- What it does: a soft grip cover for the first segment of a prosthetic little finger. It also hides the moving links and closes a groove with the motor's leads under the housing.
- Datum: knuckle axle, x toward the tip, z toward the back of the finger.
- Housing: 11.6 mm wide, z = 1.5 to 13.3, upper corners rounded by 3 mm.
- Groove in its underside: 1.5 mm wide, 1.2 mm deep, centred at y = -4.25, running forward to x = 39.1. From x = 34.6 it is 4 mm deep and opens into the motor's bore. The leads are bedded in it in silicone.
- Links on both sides: out to 7.05 mm from the middle, never above z = 9 here, and free to swing.
- The knuckle's base reaches to x = 8.4.
- In a fist, the end part's rounded cheeks come to lie with their centre at x = 34.3, z = 5.3, and a 2.4 mm radius. They may press lightly into the cover. The pad of the soft fingertip then passes through x = 25.5, z = 0 and x = 23.9, z = -1.3.
- Keep the finger under 19 mm wide.
- No fasteners may show; a workshop must be able to replace it.
- Sweat, grease from the joints; 150 a year.

A cover that grips, stretches on and peels off again suggests silicone, pressed in a two-part mould round a core.

The inside is 0.1 mm smaller than the housing on each side, so the sleeve sits close and bears on the lead's groove as far as x = 28.6. That stretch is under 2%, and moulded silicone of this size varies by about 0.2 mm, as much as the whole of it: a sleeve at the upper limit sits loose and can creep on a greasy housing. So degrease the housing's back and fix the sleeve there with a thin bead of silicone adhesive, which a workshop can peel off. The cut for the fist and the sleeve's end at x = 33 leave the last 10.5 mm of the groove open; there the silicone round the leads must fill it flush with the housing's underside. Beside the housing the room widens to 14.4 mm, up to z = 9, and leaves the links 0.15 mm each, or 0.05 mm in a sleeve at the lower limit.

The outside bulges to 17.2 mm across, which keeps 1.1 to 1.4 mm of wall beside the links at z = 5, and 0.8 mm at the lower corners of their room. The gripping side is the thickest, 4.5 mm at x = 15; the back is 1 mm along its middle, but at the rear edge 0.8 mm, and 0.6 mm over the housing's rounded corners.

It runs from x = 9.5, clear of the base, to x = 33. Its lower front is cut back at 45° from z = 6, to let the end part fold under. In a full fist the cheeks still press about 1 mm into the lip, and the sleeve's lower front edge and the soft fingertip press into each other by about 1.2 mm.

CAD program (FreeCAD, mm):

```python
"""Short sleeve."""

import math

import FreeCAD as App
import Part
from FreeCAD import Vector

AXLE_L = 17.4
HOUSING_W = 11.6
HOUSING_BOTTOM = 1.5
HOUSING_TOP = 13.3
HOUSING_EDGE_R = 3
CHEEK_R = 4
SHORT_FIRST_L = 41
FORK_W = AXLE_L
SLEEVE_START, SLEEVE_SHORT_OF = 9.5, 8
SLEEVE_ROWS = [(SLEEVE_START, -8.4, 8.4, -2.4, 14, (2.9, 3), 5), (15, -8.6, 8.6, -2.9, 14.2, (2.9, 3), 5), (25, -8.3, 8.3, -1.6, 14.2, (2.9, 3.5), 5)]
SLEEVE_MOUTH = (-8.3, 8.3, -1.2, 14.2, (3, 4), 5)
SLEEVE_CUTBACK, SLEEVE_CUTBACK_Z, STRETCH = 7, 6, 0.1
LINK_ROOM_W, LINK_ROOM_TOP = 14.4, 9


def spline(points, first, last):
    """A smooth cubic curve through points, one unit of parameter apart, with the derivatives first and last at its ends."""
    end = len(points) - 1
    slopes = [first, *(Vector() for _ in range(end - 1)), last]
    for _ in range(40):  # each round brings the slopes closer to continuous curvature
        for i in range(1, end):
            slopes[i] = ((points[i + 1] - points[i - 1]) * 3 - slopes[i - 1] - slopes[i + 1]) * 0.25
    after = [p + m * (1 / 3) for p, m in zip(points, slopes)]
    before = [p - m * (1 / 3) for p, m in zip(points, slopes)]
    poles = [points[0], after[0], *(after[i] * 2 - before[i + 1] for i in range(1, end)), before[-1], points[-1]]
    curve = Part.BSplineCurve()
    curve.buildFromPolesMultsKnots(poles, [4, *[1] * (end - 1), 4], [float(k) for k in range(end + 1)], False, 3)
    return curve.toShape()


def section(x, y0, y1, z0, z1, n, mid):
    """The outline across X at x: y0 to y1 wide at height mid, z0 to z1 high. n: 2 an ellipse, 3 full, 6 nearly square; (above, below)."""
    y, half, edges = (y0 + y1) / 2, (y1 - y0) / 2, []
    for high, power in zip((z1 - mid, z0 - mid), n):
        turns = [k * math.pi / 400 for k in range(401)]
        rise = [abs(math.sin(t)) ** (2 / power) if 0 < k < 400 else 0 for k, t in enumerate(turns)]
        fine = [Vector(x, y + half * math.copysign(abs(math.cos(t)) ** (2 / power), math.cos(t)), mid + high * r) for t, r in zip(turns, rise)]
        run = [0]
        for a, b in zip(fine, fine[1:]):
            run.append(run[-1] + (b - a).Length)
        points, i = [fine[0]], 0
        for k in range(1, 12):
            s = run[-1] * k / 12
            while run[i + 1] <= s:
                i += 1
            points.append(fine[i] + (fine[i + 1] - fine[i]) * ((s - run[i]) / (run[i + 1] - run[i])))
        points.append(fine[-1])
        way = Vector(0, 0, math.copysign(run[-1] / 12, high))
        edges.append(spline(points, way, way * -1))
    return Part.Wire(edges)


def even(rows):
    """Rows at even steps, on curves that pass through the given ones and never overshoot them: a loft through uneven sections bulges."""
    flat = [(*r[:5], *r[5], r[6]) for r in rows]
    steps = [math.hypot(b[0] - a[0], max(abs(v - u) for u, v in zip(a[1:5], b[1:5]))) for a, b in zip(flat, flat[1:])]
    rates = [[(v - u) / h for u, v in zip(a, b)] for a, b, h in zip(flat, flat[1:], steps)]
    slopes = [rates[0], *([2 * p * q / (p + q) if p * q > 0 else 0 for p, q in zip(a, b)] for a, b in zip(rates, rates[1:])), rates[-1]]
    out, count = [], min(max(round(sum(steps) / 15), 20), 40)
    for i in range(count):
        s, k = i * sum(steps) / (count - 1), 0
        while k < len(steps) - 1 and s > steps[k]:
            s, k = s - steps[k], k + 1
        t, h = s / steps[k], steps[k]
        r = [(1 + 2 * t) * (1 - t) ** 2 * a + t * (1 - t) ** 2 * h * p + t * t * (3 - 2 * t) * b + t * t * (t - 1) * h * q for a, b, p, q in zip(flat[k], flat[k + 1], slopes[k], slopes[k + 1])]
        out.append((*r[:5], (r[5], r[6]), r[7]))
    return out


def body(rows):
    """A smooth solid along X through rows (x, y0, y1, z0, z1, n, mid), cut square at both ends."""
    return Part.makeLoft([section(*r) for r in even(rows)], True, False, False, 8)


def round_top(width, bottom, top, radius, start, end):
    """A block along X from start to end whose two upper edges are round."""
    block = Part.makeBox(end - start, width, top - bottom, Vector(start, -width / 2, bottom))
    edges = [e for e in block.Edges if e.CenterOfMass.z > top - 1e-4 and abs(e.CenterOfMass.y) > width / 2 - 1e-4]
    return block.makeFillet(radius, edges)


def sleeve_skin(length):
    end = length - SLEEVE_SHORT_OF
    skin = body([*SLEEVE_ROWS, (end, *SLEEVE_MOUTH)])
    # room for the end part in a fist
    corners = [(end + 1, SLEEVE_CUTBACK_Z + 1), (end - 2 * SLEEVE_CUTBACK, SLEEVE_CUTBACK_Z - 2 * SLEEVE_CUTBACK), (end + 1, SLEEVE_CUTBACK_Z - 2 * SLEEVE_CUTBACK)]
    outline = Part.makePolygon([Vector(x, -FORK_W, z) for x, z in [*corners, corners[0]]])
    return skin.cut(Part.Face(outline).extrude(Vector(0, 2 * FORK_W, 0)))


def sleeve_room(length):
    """The inside of the sleeve: stretched over the housing, where it covers the lead's groove."""
    bottom = HOUSING_BOTTOM + STRETCH
    room = round_top(HOUSING_W - 2 * STRETCH, bottom, HOUSING_TOP - STRETCH, HOUSING_EDGE_R, CHEEK_R, length)
    links = round_top(LINK_ROOM_W, bottom, LINK_ROOM_TOP, 0.6, CHEEK_R, length)
    return room.fuse(links).removeSplitter()


length = SHORT_FIRST_L

result = sleeve_skin(length).cut(sleeve_room(length))
Part.show(result)
```
